- Leads powder down from a hopper valve into the feeder of a tablet press, and carries valve and hopper.
- Datum: z = 0 is a ledge in the feeder's aluminium lid.
- Below: a 50 mm socket in the lid, z = 0 to 10, with a 46 mm hole under the ledge. The joint stays together for good.
- Above: the plastic valve body has a 50.2 mm socket from z = 98 to a shoulder at z = 116, then a 46 mm passage. It lifts off for cleaning.
- Load: about 100 N downward with a full hopper.
- Food powder inside; washed after each recipe.
- Quantity: 60 a year.

Powder must find no ledge to rest on, so the bore is 46 mm, the same as the passages above and below. The tube is 116 mm long and meets both shoulders, which closes the gaps at its ends.

Stainless 304 takes the washing and is polished. The part is turned from 52 x 46 mm tube. The bore is used as it comes, and the outside is brought to 50.04 mm. That is 0.04 mm over the lid's socket, so it presses in and needs no screw or glue. The same diameter leaves 0.16 mm in the valve's socket, which lifts off by hand.

Strength doesn't set the 2 mm wall: 100 N on 305 mm² is 0.3 MPa. It follows from the two diameters. A 0.5 mm chamfer on the outer edges starts the press fit.

CAD program (FreeCAD, mm):

```python
"""Inlet tube."""

import FreeCAD as App
import Part
from FreeCAD import Vector

TIGHT = 0.04  # a press fit, added to the shaft
INLET_D = 50

tube = Part.makeCylinder((INLET_D + TIGHT) / 2, 116)
rims = [e for e in tube.Edges if isinstance(e.Curve, Part.Circle)]
tube = tube.makeChamfer(0.5, rims)

bore = Part.makeCylinder((INLET_D - 4) / 2, 118, Vector(0, 0, -1))

result = tube.cut(bore)
Part.show(result)
```
